Behind each curved corner light of a transport robot, an LED tape 12 wide and 3 thick must face outward into the diffuser, and this part holds it there; 480 a year serve two left-hand and two right-hand corners. From the vehicle's centre, the diffuser's inner face runs at x 691.6, turns with a radius of 114 and goes on at y 523.1, and the tape should follow it from y 256 round to x 456. The part stands on the level ABS ledge of a cover, the diffuser on that ledge is 19 high, and a laser scanner looks over both, so nothing may rise more than 20 above the ledge; the tape gives off 6 W.

This is a wall that follows the diffuser. I cut a strip 19 mm high from 4.76 mm white ABS and bend it hot over a form to an outer radius of 110. White throws stray light back toward the diffuser, and ABS bonds well to the ABS ledge. The thickness gives the strip a foot to stand on while the glue sets.

The outer face lies at x 687.5 and y 519. With a 3 mm tape on it, about 1 mm stays free in front of the diffuser, so the two never rub. At 19 mm the wall matches the diffuser and stays under the scanner's view.

The section is plain and the same above and below its middle. Turned upside down, a left-hand piece becomes a right-hand one, so a single form and a single part serve all four corners.

The part in CadQuery (millimetres):

```python
"""Light carrier. x and y count from the vehicle's centre; z = 0 is the middle of the wall's height, 9.5 above the ledge."""

import cadquery as cq

T5 = 4.76
LENGTH = 1415
WIDTH = 1078
XE, YE = LENGTH / 2, WIDTH / 2
CORNER_R = 130
DIFFUSER_H = 19
TAPE_INSET, TAPE_ENDS = 20, (256, 456)  # the walls on which the LED tapes face the corner lights

start, stop = TAPE_ENDS
x, y = XE - TAPE_INSET, YE - TAPE_INSET  # outer faces of the band
r = CORNER_R - TAPE_INSET  # outer radius of the bend

carrier = (
    cq.Workplane("XY")
    .moveTo(x, start)
    .lineTo(x, y - r)
    .tangentArcPoint((x - r, y), relative=False)
    .lineTo(stop, y)
    .lineTo(stop, y - T5)
    .lineTo(x - r, y - T5)
    .tangentArcPoint((x - T5, y - r), relative=False)
    .lineTo(x - T5, start)
    .close()
    .extrude(DIFFUSER_H / 2, both=True)
)

result = carrier
```
